We need the foot of a benchtop rotary evaporator, 1,500 a year. Datum: column centre at bench level, x right, y back.

A 94 x 110 mm column stands on its top face at z = 25 mm. Three rods in it, at x = -29, 0 and 29, y = 6, each take an M6 screw from below. A gas spring with an M6 end pushes down with 72 N at (-24, 38).

All that it carries weighs 101 N with the head raised and the flask full. That centre lies 460 mm above the bench, 60 mm in front of the column and 16 mm to its left. With the flask at 45 degrees, its steepest, instead of 30 it is only 4 mm to the left. The stand must stay upright on a 10 degree slope.

It stands on rubber feet, 16 mm across and 3 mm high. A loose bath stands from x = 52 rightwards and must lift away freely. Depth is limited to 450 mm. Water and solvent drip on it.

Tipping to the right, with the flask at 45 degrees, decides the material and the arm's length. In iron the base weighs about 40 N. The whole 141 N then acts 334 mm up and 62 mm inside the right feet's outer edges: atan(62/334) = 10.5 degrees. With the flask at 30 degrees it is about 11.9. Aluminium would take away about 25 N low down and leave under 8. An arm that ended at x = -150 would lack about 5.5 N of iron far out and give only about 8.9, 1.1 short, so the arm runs 80 mm further, with its two end feet at x = -220.

The plan is an L. A 94 mm wide leg runs forward to y = -305 under the head, and an arm runs left to x = -230. The right edge stops at x = 47, 5 mm short of the bath.

Sand casting suits this open shell: an 8 mm deck, walls of about 6 mm and 1 to 2 degrees of draft. A rib under the rods leaves 11 mm of iron at the screw seats, and five solid pads take the feet. Only the top, rim and holes are milled; three of the holes hold the casting on the mill. Powder coating keeps rust off.

CAD program (build123d, mm):

```python
"""Base."""

import math
from build123d import *

DRAFT = 1
PITCH = {3: 0.5, 4: 0.7, 5: 0.8, 6: 1, 8: 1.25, 10: 1.5}
Z = Vector(0, 0, 1)
FOOT_H, BASE_TOP, BASE_WALL, BASE_DECK, BASE_SEAT, BASE_STOCK, BASE_GRIP = 3, 25, 6, 8, 14, 2, 5.5
BASE_FRONT, BASE_BACK, ARM_END, ARM_FRONT = -305, 68, -230, -32  # the arm's far iron keeps the stand from tipping right
FEET = [(-220, -18), (-220, 58), (37, 58), (-37, -290), (37, -290)]
BASE_TOOLING = [(-30, -42), (30, -42), (30, 32)]  # holes that hold the casting on the mill
COLUMN_W = 94
ROD_X = 29
ROD_Y = 6
RODS = [(-ROD_X, ROD_Y), (ROD_X, ROD_Y), (0, ROD_Y)]
STRUT = (-24, 38)


def corners(points):
    """(x, y), (x, y, radius) for a rounded corner, (x, y, xm, ym) for an arc to here: as a chain of (end, arc's middle or None)."""
    chain = []
    for k, p in enumerate(points):
        here = Vector(*p[:2])
        if len(p) == 3:
            a, b = [(Vector(*q[:2]) - here).normalized() for q in (points[k - 1], points[(k + 1) % len(points)])]
            half = math.acos(a.dot(b)) / 2
            reach = p[2] / math.tan(half)
            chain += [(here + a * reach, None), (here + b * reach, here + (a + b).normalized() * (p[2] / math.sin(half) - p[2]))]
        else:
            chain.append((here, Vector(*p[2:]) if len(p) == 4 else None))
    return chain


def outline(points, plane=Plane.XY):
    chain = corners(points)
    edges = [Edge.make_line(a, b) if mid is None else Edge.make_three_point_arc(a, mid, b)
             for (a, _), (b, mid) in zip(chain[-1:] + chain, chain) if (a - b).length > 1e-6]
    face = Face(Wire(edges))
    return plane * (face if face.normal_at().Z > 0 else -face)


def hole(at, along, d, depth, **more):
    return dict(at=list(Vector(at)), along=list(along), d=d, depth=depth, **more)


def tapped(at, along, m, depth):
    return hole(at, along, round(m - PITCH[m], 1), depth + 4 * PITCH[m], tap=m, tap_depth=depth)


def bores(holes):
    """What these holes take away; threads at their major diameter."""
    cuts = []
    for h in holes:
        mouth = Plane(h["at"], z_dir=h["along"])
        for d, depth in (h.get("ream", h["d"]), h["depth"]), (h.get("tap"), h.get("tap_depth")):
            if d:
                cuts.append(Solid.make_cylinder(d / 2, depth + 0.5, mouth.offset(-0.5)))
        if sink := h.get("countersink"):
            cuts.append(Solid.make_cone(sink / 2 + 0.5, 0, sink / 2 + 0.5, mouth.offset(-0.5)))
    return cuts


def base_plan(inset):
    x, r = COLUMN_W / 2 - inset, 3
    return [(x, BASE_FRONT + inset, r), (x, BASE_BACK - inset, r), (ARM_END + inset, BASE_BACK - inset, r), (ARM_END + inset, ARM_FRONT + inset, r),
            (-76 + inset / 2, ARM_FRONT + inset), (-x, -125, -54.5 + inset, -76), (-x, BASE_FRONT + inset, r)]


def base_casting():
    """Iron, so that the stand keeps upright with the head raised and loaded."""
    rim, roof = FOOT_H - BASE_GRIP, BASE_TOP - BASE_DECK
    section = lambda inset, z: outline(base_plan(inset), Plane.XY.offset(z))
    with BuildPart() as hollow:
        loft([section(BASE_WALL, rim), section(BASE_WALL + 0.6, roof)], ruled=True)
        fillet(hollow.edges().group_by(Axis.Z)[-1], 2.5)
        for z, places, size in (rim, FEET, (28, 28)), (BASE_SEAT - BASE_STOCK, [(3, ROD_Y)], (COLUMN_W - 6, 24)):
            with BuildSketch(Plane.XY.offset(z)):
                with Locations(*places):
                    RectangleRounded(*size, 4)
            extrude(amount=BASE_TOP - z, taper=-2 * DRAFT, mode=Mode.SUBTRACT)
    with BuildPart() as base:
        loft([section(0.5, rim), section(0, BASE_TOP + BASE_STOCK)], ruled=True)
        add(hollow.part, mode=Mode.SUBTRACT)
        step = [(ARM_END, rim), (-COLUMN_W / 2, rim), (-COLUMN_W / 2 - 0.5, FOOT_H - BASE_STOCK), (ARM_END, FOOT_H - BASE_STOCK)]
        extrude(outline(step, Plane.XZ), -BASE_FRONT, both=True, mode=Mode.SUBTRACT)  # the leg keeps more stock, for the vise
    return base.part


BASE_HOLES = [*[h for x, y in RODS for h in (hole((x, y, BASE_TOP), -Z, 6.6, 14), hole((x, y, BASE_SEAT - BASE_STOCK), Z, 13, BASE_STOCK, flat=True))], tapped((*STRUT, BASE_TOP), -Z, 6, 10),
              *[hole((x, y, BASE_TOP), -Z, 6.6, BASE_DECK + 2) for x, y in BASE_TOOLING]]

with BuildPart() as base:
    add(base_casting())
    split(bisect_by=Plane.XY.offset(FOOT_H), keep=Keep.TOP)
    split(bisect_by=Plane.XY.offset(BASE_TOP), keep=Keep.BOTTOM)
    add(bores(BASE_HOLES), mode=Mode.SUBTRACT)

result = base.part
```
